One skin has to cover the front and both sides of a robot's torso, outdoors. Heights are from its foot, x from the centreline, depths from the front face.

- The frame's fixings end at x ±350, the back panel at depth 340, and the deck begins at height 967. The plinth under the skin ends at height 0.
- Each side has two doors, at depths 92 to 282 and heights 21 to 356 and 381 to 879. Their hinges take M6 screws at depth 315, heights 61, 316, 421 and 839.
- Through the front pass M6 screws at (±195, 736) and (±195, 826), M4 at (±205, 608), 30 mm posts at (±244, 584) and (±284, 584), and cables at (0, 796).
- A front panel fills a shape 369 wide at height 314, 467 at 541, then 443 up to 577; its lower corners have a radius of 50. A kick plate 42 high closes the foot: it is 631 wide there, 607 at height 31 and 587 at its top.

The frame is aluminium and carries all loads but the doors' pull. Fifty a year.

At fifty a year a mould this size doesn't pay, so the skin is one 5 mm ABS sheet, cut flat, hot-bent and painted. Each front corner has two 45° bends, 10 mm inside, round a 20 mm chamfer. That makes it 710 mm wide over the frame's fixings. It is 963 mm high, and stops 2 mm above the plinth and 2 mm under the deck.

The door openings are 16 mm smaller than the doors all round, which leaves a flat rim for a seal. Behind them 74 mm of sheet remains for the hinges, whose screws go through to the frame, so the doors don't hang on plastic alone.

The holes have play, 9 mm for the M6 screws, 6.6 mm for the M4 and 32 mm for the posts, because a hot-bent sheet varies and grows in the sun. The cables get a 40 mm hole.

From 20 to 60 °C the ABS grows more than the aluminium frame, by about 0.067 mm per metre and degree: 2.1 mm over the 778 mm between the lowest and highest hinge screws, and 1.5 mm over the 568 mm between the outer posts. The usual 6.6 mm holes for M6 would allow only 0.6, and 31 mm holes for the posts only 1, and the sheet could bow away from the door seals. The 9 mm holes allow 3, and the 32 mm holes 2.

The sides also grow 0.8 mm over the 315 mm from the front to the hinge screws. With the growth in height, that shifts the outermost hinge holes by 1.3 mm, of the 1.5 they have to each side. So the hinge holes are drilled after bending, in a jig set against the front face, and the bends' scatter takes none of their play.

The sides' rear edges move back by 0.9 mm. Two steel brackets behind the back panel, 704 mm wide, touch these edges over 2 mm on each side, and would make the sides bow. The brackets' designer is asked to make them 696 mm wide, which clears the sheet.

The sheet's ends need room too. Over its 963 mm it grows 2.6 mm more than the frame, so if it stood on the plinth with only 0.5 under the deck, it would bow even with these holes. It leaves 2 mm to the plinth, to the kick plate's top and to the deck: from the middle of the hinge screws, at height 450, its ends move by 1.2 mm down and 1.4 mm up. It is fitted on 2 mm packers, which then come out. If it sinks later, the posts stop it after 1 mm. When it then grows in the sun, the lowest hinge screws stop their holes at 1.5 mm, and the foot below them grows only 0.2 mm further.

All screws through the sheet are tightened only lightly, because a sheet clamped hard couldn't slide. A dry nylon patch on their threads keeps them from working loose, as liquid threadlocker can crack ABS. No sealant goes into the three gaps, where it would tear. The kick plate's designer is asked for a rubber strip, 2 mm thick and 30 mm wide, glued behind the plate's upper edge: 15 mm of it stand up behind the sheet and keep rain out.

CAD program (CadQuery, mm):

```python
"""Body shell. Height 0, the plinth's top, is at z = 304; the front face is at y = 0."""

import math

import cadquery as cq

BODY_X, BODY_DEPTH, SHELL, SHELL_CHAMFER, HOT_BEND = 355, 340, 5, 20, 10
SHELL_Z = 304
DECK_Z = 1271
END_GAP, SCREW_PLAY, POST_PLAY = 2, 3, 2  # room for the sheet to grow in the sun: at its ends, and on the diameter round M6 screws and posts
POST_X = 315
POSTS = [(side * POST_X, y) for y in (31, 315) for side in (-1, 1)]
PANEL_SPLIT = 882
PANEL_STEP = 846
KICK, KICK_CORNER = [(316, SHELL_Z), (304, 336), (294, 347)], 8
FRONT_PANEL, FRONT_PANEL_CORNER = [(186, 616), (243, PANEL_SPLIT)], 52
BAND_LOW_SCREWS = [(x, 912) for x in (-205, 205)]
BRACKET_X = 195
BRACKET_SCREWS = (1040, 1130)
YOKE_Z, YOKE_T, YOKE_SCREWS = 872, 32, (244, 284)
YOKE_POST_D = 30
DOORS = {"lower": (325, 660, (0,)), "upper": (685, 1183, (-160, 160))}  # bottom, top, latches from the middle
DOOR_W = 190
DOOR_LAP = 16
HINGE_AT = (360, 288)
CLEARANCE = {3: 3.4, 4: 4.5, 5: 5.5, 6: 6.6, 8: 9, 10: 11, 12: 13.5}


def mirrored(half):
    """The points of an outline that is symmetric about x = 0."""
    return [*half, *((-x, y) for x, y in reversed(half) if x)]


def bent_block(inset):
    """The block inside the bent sheet's outer face, or inset from it at the front and sides."""
    miter = inset * math.tan(math.radians(22.5))
    half = [
        (BODY_X - inset, BODY_DEPTH),
        (BODY_X - inset, SHELL_CHAMFER + miter),
        (BODY_X - SHELL_CHAMFER - miter, inset),
    ]
    return (
        cq.Workplane("XY", origin=(0, 0, SHELL_Z + END_GAP))
        .polyline(mirrored(half)).close()
        .extrude(DECK_Z - SHELL_Z - 2 * END_GAP)
        .edges("|Z").edges("not >Y").fillet(HOT_BEND + SHELL - inset)
    )


def front_holes(points, d):
    return cq.Workplane("XZ").pushPoints(points).circle(d / 2).extrude(-SHELL)


BEAM_BRACKET_SCREWS = [(side * BRACKET_X, z) for side in (-1, 1) for z in BRACKET_SCREWS]
YOKE_HOLES = [(side * x, YOKE_Z + YOKE_T / 2) for side in (-1, 1) for x in YOKE_SCREWS]
DOOR_Y = (HINGE_AT[1] - 6 - DOOR_W, HINGE_AT[1] - 6)
LIGHT_HOLE = (0, 1100)


def hinge_heights(door):
    low, high, _ = DOORS[door]
    return low + 40, high - 40


shell = bent_block(0).cut(bent_block(SHELL))

kick = [(x, z + END_GAP - 0.6) for x, z in KICK[1:]]  # the kick plate itself ends 0.6 under KICK's top
shell = shell.cut(
    cq.Workplane("XZ")
    .polyline(mirrored([(KICK[0][0] + 0.4, SHELL_Z - 1), *kick])).close()
    .extrude(-SHELL - 1)
    .edges("|Y").edges(">Z").fillet(KICK_CORNER)
)

front_opening = [
    FRONT_PANEL[0],
    (FRONT_PANEL[1][0] - 8, PANEL_STEP),
    (FRONT_PANEL[1][0] - 20, PANEL_STEP),
    (FRONT_PANEL[1][0] - 20, PANEL_SPLIT),
]
shell = shell.cut(
    cq.Workplane("XZ")
    .polyline(mirrored(front_opening)).close()
    .extrude(-SHELL - 1)
    .edges("|Y").edges("<Z").fillet(FRONT_PANEL_CORNER)
)

for door, (low, high, _) in DOORS.items():
    opening = (
        cq.Workplane("YZ")
        .center(sum(DOOR_Y) / 2, (low + high) / 2)
        .rect(DOOR_W - 2 * DOOR_LAP, high - low - 2 * DOOR_LAP)
        .extrude(BODY_X + 1, both=True)
        .edges("|X").fillet(10)
    )
    hinge_screws = (
        cq.Workplane("YZ")
        .pushPoints([(POSTS[2][1], z) for z in hinge_heights(door)])
        .circle((6 + SCREW_PLAY) / 2)
        .extrude(BODY_X + 1, both=True)
    )
    shell = shell.cut(opening).cut(hinge_screws)  # after bending

shell = (
    shell
    .cut(front_holes(BEAM_BRACKET_SCREWS, 6 + SCREW_PLAY))
    .cut(front_holes(BAND_LOW_SCREWS, CLEARANCE[6]))  # M4 screws, with 2.6 of play
    .cut(front_holes(YOKE_HOLES, YOKE_POST_D + POST_PLAY))
    .cut(front_holes([LIGHT_HOLE], 40))
)

result = shell
```
